A finger turns this lever a quarter turn to free a drone's camera. It sits on a 6 mm pin that has two flats, level when shut, 3.6 mm apart and 2.8 mm long, and is held by an M3 lock nut. The pin's axis is the datum, 12 mm above the lower edge of the bar behind, and the lever points down when shut. A sprung 4 mm ball presses on its back 7.5 mm below the axis, with 11 N, and should click at both ends of the turn. Two 3 mm stop pins stand 5 mm above the axis, 8 mm to the left and right. The lever has to be found by touch, and must not work loose in vibration. 300 a year.

One flat piece can do it all: handle, stop and click. I laser-cut it from 3 mm aluminium 6061-T6, with no bends.

The thickness comes from the pin. Its flats are 2.8 mm long, so the lever stands 0.2 mm proud of them and the nut clamps the lever itself. The bore is the pin's own shape with 0.3 mm of play, which a laser cut needs.

The arm is 7 mm wide and ends 20 mm from the axis, so 8 mm hangs below the bar for a finger. Beside it a quarter disc of 11 mm radius does the rest. Its straight edges, 3.5 mm from the axis, each meet a stop pin, one at shut and one at open. Two 2.5 mm holes at 7.5 mm radius, 90 degrees apart, let the ball sink 0.4 mm and click at the same places.

The model, in build123d:

```python
"""Latch lever."""

from build123d import *

CUT_PLAY = 0.3
PIN_D = 6.0
PIN_FLATS = 3.6
LEVER_L, LEVER_W, LEVER_HUB_R, LEVER_T = 20.0, 7.0, 5.5, 3.0
LEVER_QUADRANT_R, DETENT_AT, DETENT_HOLE_D = 11.0, 7.5, 2.5  # a ball clicks into the lever at shut and at open
DETENT_PLACE = (0.0, -DETENT_AT)

with BuildPart() as lever:
    with BuildSketch(mode=Mode.PRIVATE) as bore:
        Circle((PIN_D + CUT_PLAY) / 2)
        Rectangle(2 * PIN_D, PIN_FLATS + CUT_PLAY, mode=Mode.INTERSECT)
    with BuildSketch() as outline:
        Circle(LEVER_QUADRANT_R)
        with Locations((LEVER_W / 2, LEVER_W / 2)):
            Rectangle(LEVER_L, LEVER_L, align=Align.MAX, mode=Mode.INTERSECT)
        fillet(outline.vertices().sort_by(Axis.X)[0], 1)
        Circle(LEVER_HUB_R)
        with Locations((0, (LEVER_W / 2 - LEVER_L) / 2)):
            SlotCenterToCenter(LEVER_L - LEVER_W / 2, LEVER_W, rotation=90)
        add(bore.sketch, mode=Mode.SUBTRACT)
        with Locations(DETENT_PLACE, DETENT_PLACE[::-1]):
            Circle(DETENT_HOLE_D / 2, mode=Mode.SUBTRACT)
    extrude(amount=LEVER_T)

result = lever.part
```
